This housing joins a servo motor to a planetary gearhead and carries the gearhead's input bearing. All positions run forward from the motor's face.

The motor has a 50 mm spigot, 3 mm long, and four M4 screws on a 70 mm circle that reach 7.8 mm past its face. On its shaft turns a clamp ring of 34 mm diameter, from 9 to 21 mm. The ring's cross screw lies at 15 mm, 11 mm off the axis, and must be tightened from above with the motor in place.

The input bearing, 20 x 37 x 9, sits from 25 to 34 mm and is held both ways. The gear housing starts at 41 mm: 60 mm square with corners on 70 mm, bore 50 H6, with a 41 mm carrier turning inside from its rear face and a ring gear from 44.5 mm. Four M4 screws at (16, 25) and its quarter turns pass through its 34 mm length into 10 mm threads.

Peak motor torque is 3.8 N·m. Indoor use, 3,000 a year.

The motor's recess and the bearing seat must share an axis with the gear housing's bore, which suits a turned part. Square 6061-T6 bar, 60 mm across, already has the right flats.

The corners lie on 80 mm as far as 27 mm, which leaves 3 mm of metal outside the motor's M4 threads. They then taper to 70 mm to meet the gear housing. Inside, a 38 mm room clears the clamp ring by 2 mm. The bearing rests on a shoulder opened to 33 mm and is kept by a circlip groove at 34 mm. A 49.99 mm spigot, open to 43 mm for the carrier, enters the gear housing and stops 0.3 mm short of the ring gear.

The long screws' heads sink 23 mm into 7.5 mm counterbores, so a 60 mm screw reaches 8 mm into the far threads. An 8 mm hole from above, 10 mm off the axis, lets a key reach the clamp screw. It stays open, so dust can enter there.

The part in OpenSCAD (millimetres):

```openscad
// Adapter.

$fn = 96;
eps = 0.01;

REGISTER = 0.01;  // a centring spigot, h6, under its H6 recess
EDGE = 0.3;
M4_PITCH = 0.7;
M4_CLEARANCE = 4.5;
FRAME = 60;
CORNER_D = 80;
PILOT_D = 50;
BOLT_CIRCLE = 70;
BOLT = BOLT_CIRCLE / 2 * cos(45);
PILOT_L = 3;
ADAPTER_L = 41;
WAIST_D = 70;
CONE_FROM = 27;
CONE_TO = 33;
ACCESS_D = 8;
ACCESS_X = -10;
CLAMP_AT = 15;
RING_D = 50;
ADAPTER_END = ADAPTER_L + 3.2;
INPUT_BEARING_AT = 25;
// [diameter, end] of each step
ADAPTER_INSIDE = [[PILOT_D, PILOT_L + 0.5], [38, 22.5], [33, INPUT_BEARING_AT], [37, 38], [43, ADAPTER_END]];
ADAPTER_GROOVE = [39, 34, 35.6];  // DIN 472
GEAR_TIE = [16, 25];
GEAR_TIE_SINK_D = 7.5;
GEAR_TIE_SINK = 23;
MOTOR_THREAD = 10;

// A child in each corner of the frame.
module quad(x, y) {
    for (a = [0:90:270])
        rotate(a) translate([x, y, 0]) children();
}

function reverse(points) = [for (i = [len(points) - 1:-1:0]) points[i]];

// [radius, z] along a row of steps, with a lead-in chamfer on each edge that faces a wider step.
function bore(steps) = [
    for (k = [0:len(steps) - 1])
        let (
            r = steps[k][0] / 2,
            start = k == 0 ? 0 : steps[k - 1][1],
            end = steps[k][1],
            first = k == 0 || steps[k - 1][0] / 2 > r,
            last = k == len(steps) - 1 || steps[k + 1][0] / 2 > r
        )
        each [
            if (first) [r + EDGE, start],
            [r, start + (first ? EDGE : 0)],
            [r, end - (last ? EDGE : 0)],
            if (last) [r + EDGE, end]
        ]
];

// Half section of a groove in a bore.
module bore_groove(d, z0, z1) {
    translate([d / 2 - 1.5, z0]) square([1.5, z1 - z0]);
}

// A blind tapped hole up from z = 0, ending in the tap drill's point.
module tapped(m, pitch, depth) {
    r = (m - pitch) / 2;
    floor_z = depth + 3 * pitch;
    rotate_extrude()
        polygon([[0, -eps], [m / 2, -eps], [m / 2, depth], [r, depth],
                 [r, floor_z], [0, floor_z + r * tan(31)]]);
}

function adapter_outside() =
    let (corner = CORNER_D / 2, waist = WAIST_D / 2, spigot = (RING_D - REGISTER) / 2)
    [[corner - EDGE, 0], [corner, EDGE], [corner, CONE_FROM], [waist, CONE_TO],
     [waist, ADAPTER_L - EDGE], [waist - EDGE, ADAPTER_L],
     [spigot, ADAPTER_L], [spigot, ADAPTER_END - EDGE], [spigot - EDGE, ADAPTER_END]];

module adapter() {
    difference() {
        intersection() {
            translate([-FRAME / 2, -FRAME / 2, -1])
                cube([FRAME, FRAME, ADAPTER_END + 2]);
            rotate_extrude($fn = 192)
                difference() {
                    polygon(concat(adapter_outside(), reverse(bore(ADAPTER_INSIDE))));
                    bore_groove(ADAPTER_GROOVE[0], ADAPTER_GROOVE[1], ADAPTER_GROOVE[2]);
                }
        }

        quad(BOLT, BOLT)
            tapped(4, M4_PITCH, MOTOR_THREAD);

        quad(GEAR_TIE[0], GEAR_TIE[1]) {
            translate([0, 0, -eps])
                cylinder(d = M4_CLEARANCE, h = ADAPTER_END + 2 * eps);
            translate([0, 0, -eps])
                cylinder(d = GEAR_TIE_SINK_D, h = GEAR_TIE_SINK + eps);
        }

        translate([ACCESS_X, FRAME / 2 + eps, CLAMP_AT])
            rotate([90, 0, 0])
                cylinder(d = ACCESS_D, h = FRAME / 2 + eps);
    }
}

adapter();
```
